We need the front half of a small tin robot's head, with eyes, nose and mouth that read from across a room. Measure from the seam plane (y = 0, face toward -y) and from the floor.

The rear half meets it at the seam: 18.2 mm wide at z 68.4, 19.8 at z 88.3, with the top crowned 0.7. It brings one 2 mm tab at the middle of the crown. On each side an ear 8.2 mm across sits over the seam at z 79.2; its front tab, 1.6 wide, enters at y -4.5. A 0.4 mm wire enters each side in the seam at z 81.2.

The head stands on a collar of 0.18 mm sheet at z 68.4, with a window 12 wide that reaches to y -6.2. A tool must pass up through it. Of a 50 N pull on the head, this half takes 31 N. Silver in colour, indoor use, 30,000 a year.

The head needs a face in relief and a firm hold on the collar, and one drawn pressing in 0.18 mm DC01 gives both. It is tinned and painted after forming.

The features are embossed outward: domed eyes 5 mm across and 0.6 high, a nose 0.7 high and a mouth 12 × 3.8 mm with a groove between the lips. Mouth and nose have sloping sides, so the thin sheet can stretch into them.

The floor has the same window as the collar, so the tool can reach the ears' tabs. Three hooks grow from the window's edges: one of 10.8 mm in front and one of 3.6 mm on each side. They pass down through the collar and fold back under it by 1.2 mm. Their 18 mm of fold should hold about 44 N against the 31 N asked, an estimate to be tested.

At the crown, a slotted lug 1 mm high takes the rear half's tab.

CAD program (CadQuery, mm):

```python
"""Face shell."""

import math
import cadquery as cq

SIDES = (-1, 1)
TIN = 0.18
TAB_W = 2
SLOT_PLAY = 0.1
NECK_Z = 68.4
EMBOSS_H, EMBOSS_SLOPE = 0.5, 45
LUG_W = 4.6
CROWN_LUG_H = 1
LUG_R = 0.2
TAB_FLARE, LUG_NOTCH = 15, 0.9  # the open tab rides over the front wall
CHIN_W, BROW_W, HEAD_D, BROW_Z, CROWN, HEAD_R = 18.2, 19.8, 17.8, 88.3, 0.7, 1.3
EYE_X, EYE_Z, EYE_D, EYE_H = 4.7, 81, 5, 0.6
NOSE_Z, NOSE_W, NOSE_H, NOSE_TIP = 76.3, 4.7, 0.7, 0.8
MOUTH_Z, MOUTH_W, MOUTH_H, MOUTH_R = 74.1, 12, 3.8, 0.9
LIPS_W, LIPS_H, LIPS_R, LIPS_DEEP = 9, 1.2, 0.5, 0.35
NECK_HOLE_W, NECK_HOLE_D = 12, 12.4  # a window in the collar and in the head's floor; the anvil for the ears' tabs goes through it
NECK_LAP, NECK_GAP, NECK_SIDE_W = 1.2, 0.6, 3.6  # four hooks of the head grip the four edges of the collar's window
EAR_Z = 79.2
EAR_D = 8.2
LOBE_OUT = 0.45
CAP_TAB_W = 1.6
COIL_WIRE = 0.4
COIL_HOOK_Z = 81.2


def polar(radius, angle, centre=(0, 0)):
    return (centre[0] + radius * math.cos(math.radians(angle)), centre[1] + radius * math.sin(math.radians(angle)))


def tan(angle):
    return math.tan(math.radians(angle))


def tab_plane(root, along, fold):
    return cq.Plane(origin=root, xDir=along, normal=cq.Vector(*along).cross(cq.Vector(*fold)))


def rounded_rectangle(width, height, radius):
    return cq.Sketch().rect(width, height).vertices().fillet(radius)


def swell(plane, width, height, inset):
    """An embossed dome, turned about the plane's y; inset gives the sheet's far side."""
    radius = (width**2 / 4 + height**2) / (2 * height)
    centre = (0, height - radius)
    rim = math.degrees(math.acos((radius - height - inset) / (radius - inset)))
    return (
        cq.Workplane(plane)
        .moveTo(0, -inset)
        .lineTo(*polar(radius - inset, 90 - rim, centre))
        .threePointArc(polar(radius - inset, 90 - rim / 2, centre), (0, height - inset))
        .close()
        .revolve(360, (0, 0), (0, 1))
    )


def seam_lug(height):
    bend = (-LUG_R - TIN, LUG_R)
    return (
        cq.Workplane("YZ", origin=(-LUG_W / 2, 0, BROW_Z + CROWN))
        .moveTo(-LUG_R - TIN, -TIN)
        .threePointArc(polar(LUG_R + TIN, -45, bend), (0, LUG_R))
        .lineTo(0, height)
        .lineTo(-TIN, height)
        .lineTo(-TIN, LUG_R)
        .threePointArc(polar(LUG_R, -45, bend), (-LUG_R - TIN, 0))
        .close()
        .extrude(LUG_W)
        .edges("|Y and >Z")
        .fillet(height - 2 * LUG_R)
    )


def seam_cutter(low, high, depth, width):
    return cq.Workplane("XY", origin=(0, -depth, BROW_Z + CROWN + low)).box(width, depth, high - low, centered=(True, False, False))


def lug_slot(height):
    """What a seam lug has open for its flared tab."""
    return seam_cutter(-TIN - SLOT_PLAY, round(height * tan(TAB_FLARE) + 1.5 * SLOT_PLAY, 2), LUG_NOTCH, TAB_W + 2 * SLOT_PLAY)


def head_form(inset=0):
    """The head as one solid; with inset = TIN, the room in it."""
    front = inset - HEAD_D / 2
    lean = inset * tan(EMBOSS_SLOPE / 2)
    core = (
        cq.Workplane("XZ", origin=(0, HEAD_D / 2 - HEAD_R, 0))
        .moveTo(-BROW_W / 2, BROW_Z)
        .lineTo(-CHIN_W / 2, NECK_Z)
        .lineTo(CHIN_W / 2, NECK_Z)
        .lineTo(BROW_W / 2, BROW_Z)
        .threePointArc((0, BROW_Z + CROWN), (-BROW_W / 2, BROW_Z))
        .close()
        .offset2D(-HEAD_R, "intersection")
        .extrude(HEAD_D - 2 * HEAD_R)
    )
    head = core.union(core.solids().shell(HEAD_R - inset))
    # Eyes
    for x in (-EYE_X, EYE_X):
        head = head.union(swell(tab_plane((x, -HEAD_D / 2, EYE_Z), (0, 0, -1), (0, -1, 0)), EYE_D, EYE_H, inset))
    # Nose
    nose = (
        cq.Workplane("XZ", origin=(0, front, 0))
        .polyline([(-NOSE_W / 2, NOSE_Z + lean), (NOSE_W / 2, NOSE_Z + lean), (0, EYE_Z)])
        .close()
        .workplane(offset=NOSE_H)
        .polyline([(-NOSE_TIP / 2, NOSE_Z + lean + NOSE_H), (NOSE_TIP / 2, NOSE_Z + lean + NOSE_H), (0, NOSE_Z + NOSE_H + NOSE_TIP)])
        .close()
        .loft(ruled=True)
    )
    # Mouth, with the groove between the lips
    mouth = (
        cq.Workplane("XZ", origin=(0, front, MOUTH_Z))
        .placeSketch(rounded_rectangle(MOUTH_W - 2 * lean, MOUTH_H - 2 * lean, MOUTH_R - lean))
        .extrude(EMBOSS_H, taper=EMBOSS_SLOPE)
    )
    groove = (
        cq.Workplane(cq.Plane(origin=(0, front - EMBOSS_H, MOUTH_Z), xDir=(1, 0, 0), normal=(0, 1, 0)))
        .placeSketch(rounded_rectangle(LIPS_W + 2 * lean, LIPS_H + 2 * lean, LIPS_R + lean))
        .extrude(LIPS_DEEP, taper=EMBOSS_SLOPE)
    )
    return head.union(nose).union(mouth).cut(groove)


def neck_hooks():
    """Each hook's root as (x, y), the way into the window, and its width."""
    beside = [((edge * NECK_HOLE_W / 2, -(NECK_GAP + NECK_SIDE_W) / 2), 90 + 90 * edge, NECK_SIDE_W) for edge in SIDES]
    return [((0, -NECK_HOLE_D / 2), 90, NECK_HOLE_W - 2 * NECK_GAP), *beside]


def neck_hook(root, way, width):
    """The face's hooks are folded under the collar at assembly."""
    return (
        cq.Workplane(tab_plane((*root, NECK_Z + TIN / 2), (*polar(1, way), 0), (0, 0, -1)))
        .workplane(offset=-width / 2)
        .moveTo(0, -TIN / 2)
        .threePointArc((1.5 * TIN, TIN), (0, 2.5 * TIN))
        .lineTo(-NECK_LAP, 2.5 * TIN)
        .lineTo(-NECK_LAP, 1.5 * TIN)
        .lineTo(0, 1.5 * TIN)
        .threePointArc((TIN / 2, TIN), (0, TIN / 2))
        .close()
        .extrude(width)
    )


def cap_slots(diameter):
    """The two slots that take the tabs of a cap."""
    return (
        cq.Workplane("YZ", origin=(-BROW_W, 0, EAR_Z))
        .rarray(diameter + 2 * LOBE_OUT + SLOT_PLAY, 1, 2, 1)
        .rect(2 * TIN + 3 * SLOT_PLAY, CAP_TAB_W + 2 * SLOT_PLAY)
        .extrude(2 * BROW_W)
    )


rear = cq.Workplane("XY").box(2 * BROW_W, 2 * HEAD_D, 4 * BROW_Z, centered=(True, False, True))
coil_hole = cq.Workplane("YZ", origin=(-BROW_W, 0, COIL_HOOK_Z)).circle(COIL_WIRE / 2 + SLOT_PLAY).extrude(2 * BROW_W)
neck_hole = cq.Workplane("XY", origin=(0, 0, NECK_Z)).box(NECK_HOLE_W, NECK_HOLE_D, 2)

shell = (
    head_form()
    .cut(head_form(TIN))
    .cut(rear)
    .cut(seam_cutter(-1, 1, LUG_R + TIN, LUG_W))
    .union(seam_lug(CROWN_LUG_H))
    .cut(lug_slot(CROWN_LUG_H))
    .cut(cap_slots(EAR_D))
    .cut(coil_hole)
    .cut(neck_hole)
)
for root, way, width in neck_hooks():
    shell = shell.union(neck_hook(root, way, width))

result = shell
```
